- Closes the belly of a toy quadcopter and carries its 19 g cell. Opened by hand before every flight.
- Datum: craft's middle, belly face z 0, z up.
- Opening in the shell: x -19.3 to 19.1, y ±24.5; the shell's floor is 0.9 thick.
- Hinge: cradles 2.4 wide just beyond both ends of the opening, axis at x -16.4, z 2.1, closed from above by a frame.
- Cell: 26.4 x 43.6, lies on the door with its underside at z 1.4.
- Frame walls over the door's long edges: lower edges at z 1.45 on the hinge side and 1.75 on the other. Between them, at x 13 to 19, a gap 13 wide is free up to z 12.8.
- Swing: 106°, until it meets a landing skid.
- A finger must open it with less than 10 N; landing jolts must not.
- 100,000 a year.

Hinge, plate and latch can all be one ABS moulding, with no spring or pin to fit. ABS is stiff enough for the plate and springy enough for the latch.

The plate is 0.9 mm thick with ribs 0.5 mm high inside, and the cell lies on the ribs. Pegs of 2.2 mm at both ends drop into the cradles.

A short straight hook would be strained too much at each opening. The latch is a hairpin instead: it rises to z 12 through the free gap and comes down again, so 1.5 mm of plastic bends over two long legs. Its barb overlaps the shell by 0.9 mm. I estimate that it lets go at about 7 N, to be tested.

The barb dips as the hairpin closes, so its underside rises toward the tip, and the door can be pressed 0.35 mm past shut to free it. Two wings stop the latch after 1.4 mm, before a rough finger overbends it. A tab 2 mm below the belly gives the finger a hold.

The model, in build123d:

```python
"""Battery door. The belly face lies at z 40 here, so all heights are 40 more than in the brief."""

import math
from build123d import *

HEIGHT = 84
WALL = 0.9
SHUT_OFF = 4  # the lean of edges along which a mould's halves shut on each other
BELLY_Z = 40
FLOOR_Z = BELLY_Z + WALL
CELL = (26.4, 43.6, 9.6)  # pouch cell, over its tape and protection circuit
CELL_Z = 41.4
BAY_W = 38.2
BAY_L = 49
DOOR_GAP = 0.2
DOOR_POCKET, DOOR_RIB = (12, 10.8), 1
HINGE_X = -16.4
HINGE_Z = 42.1
HINGE_PEG_D = 2.2
HINGE_PEG_L = 2.2
KNUCKLE_L = 3
LATCH_X, LATCH_W, LATCH_T, LATCH_TOP, LATCH_GAP, LATCH_BARB, LATCH_RAMP, LATCH_TAB = 13.8, 12, 1.5, 52, 1.2, 1.1, 3.5, 2
LATCH_WING = 2.5
LATCH_TRAVEL = 1.4
LATCH_ROOM = 1
BARB_RISE = 0.3
BARB_LAND = 0.4
BARB_Z = FLOOR_Z + BARB_RISE
LATCH_BEND = (LATCH_X + LATCH_T + LATCH_GAP / 2, LATCH_TOP - LATCH_T - LATCH_GAP / 2)


def tan(degrees):
    return math.tan(math.radians(degrees))


def block(xs, ys, zs, draft=0.0):
    """A block whose sides are as given at the first height, and lean outward by the draft toward the second."""
    (x0, x1), (y0, y1), grow = sorted(xs), sorted(ys), abs(zs[1] - zs[0]) * tan(draft)
    if not draft:
        return Solid.make_box(x1 - x0, y1 - y0, abs(zs[1] - zs[0]), Plane((x0, y0, min(zs))))
    rings = [Wire.make_polygon([(x0 - g, y0 - g, z), (x1 + g, y0 - g, z), (x1 + g, y1 + g, z), (x0 - g, y1 + g, z)]) for z, g in zip(zs, (0, grow))]
    return Solid.make_loft(rings, ruled=True)


def about(middle, width):
    return middle - width / 2, middle + width / 2


def beside_latch():
    """The two wedges by which the latch narrows toward its top."""
    top = LATCH_TOP + 1
    with BuildPart() as part:
        with BuildSketch(Plane.YZ.offset(LATCH_X - 1)):
            Polygon((LATCH_W / 2, CELL_Z), (LATCH_W / 2, top), (LATCH_W / 2 - (top - CELL_Z) * tan(SHUT_OFF), top), align=None)
            mirror(about=Plane.YZ)
        extrude(amount=BAY_W / 2)
    return part.part


half_w, half_l, knuckle = BAY_W / 2 - DOOR_GAP, BAY_L / 2 - DOOR_GAP, HINGE_Z - BELLY_Z
hinge = Plane((HINGE_X, 0, HINGE_Z), z_dir=(0, 1, 0))
catch = FLOOR_Z  # the barb rests on the shell's floor
with BuildPart() as part:
    with BuildSketch(hinge):
        Circle(knuckle)
    extrude(amount=half_l, both=True)
    add(block((HINGE_X, HINGE_X + knuckle), (-half_l, half_l), (BELLY_Z, HINGE_Z)))
    with BuildSketch(hinge):
        Circle(HINGE_PEG_D / 2)
    extrude(amount=half_l + HINGE_PEG_L, both=True)
    add(block((-BAY_W, 0), about(0, 2 * (half_l - KNUCKLE_L)), (CELL_Z, HEIGHT)), mode=Mode.SUBTRACT)
    add(block((HINGE_X, half_w), (-half_l, half_l), (BELLY_Z, CELL_Z)))
    with BuildSketch(*(Plane.XZ.offset(y) for y in (-half_l, half_l - KNUCKLE_L))):  # a gusset behind each knuckle
        Polygon((HINGE_X, CELL_Z), (-CELL[0] / 2, CELL_Z), (HINGE_X + 0.6 * knuckle, HINGE_Z + 0.7 * knuckle), align=None)
    extrude(amount=KNUCKLE_L)
    with BuildSketch(Plane.XY.offset(CELL_Z)):  # ribbed inside
        with GridLocations(*(size + DOOR_RIB for size in DOOR_POCKET), 2, 4):
            RectangleRounded(*DOOR_POCKET, 1)
    extrude(amount=FLOOR_Z - CELL_Z, mode=Mode.SUBTRACT)
    # the latch: a hairpin spring with a barb, a tab for a finger, and two wings that stop against the door
    add([block((x, BAY_W), about(0, width + 2 * LATCH_ROOM), (BELLY_Z - 1, CELL_Z))
         for x, width in ((LATCH_X + LATCH_T - 0.15, LATCH_W), (half_w - LATCH_T - LATCH_TRAVEL, LATCH_W + 2 * LATCH_WING))], mode=Mode.SUBTRACT)
    with BuildSketch(Plane.XZ):
        x, bend = LATCH_BEND
        outer = x + LATCH_GAP / 2 + LATCH_T
        ramp = half_w + (outer - half_w) * LATCH_RAMP / (bend - catch)
        with BuildLine():
            Polyline((outer, bend), (ramp, catch + LATCH_RAMP), (half_w + LATCH_BARB, BARB_Z + BARB_LAND), (half_w + LATCH_BARB, BARB_Z), (half_w, catch),
                     (half_w, BELLY_Z - LATCH_TAB), (half_w - LATCH_T, BELLY_Z - LATCH_TAB), (half_w - LATCH_T, catch), (x + LATCH_GAP / 2, bend))
            ThreePointArc((x + LATCH_GAP / 2, bend), (x, bend + LATCH_GAP / 2), (x - LATCH_GAP / 2, bend))
            Polyline((x - LATCH_GAP / 2, bend), (LATCH_X + LATCH_T - 0.15, CELL_Z), (LATCH_X - 0.15, CELL_Z), (LATCH_X, bend))
            ThreePointArc((LATCH_X, bend), (x, LATCH_TOP), (outer, bend))
        make_face()
    extrude(amount=LATCH_W / 2, both=True)
    add(beside_latch(), mode=Mode.SUBTRACT)
    add(block((half_w - LATCH_T, half_w), about(0, LATCH_W + 2 * LATCH_WING), (BELLY_Z - LATCH_TAB, catch)))

result = part.part
```
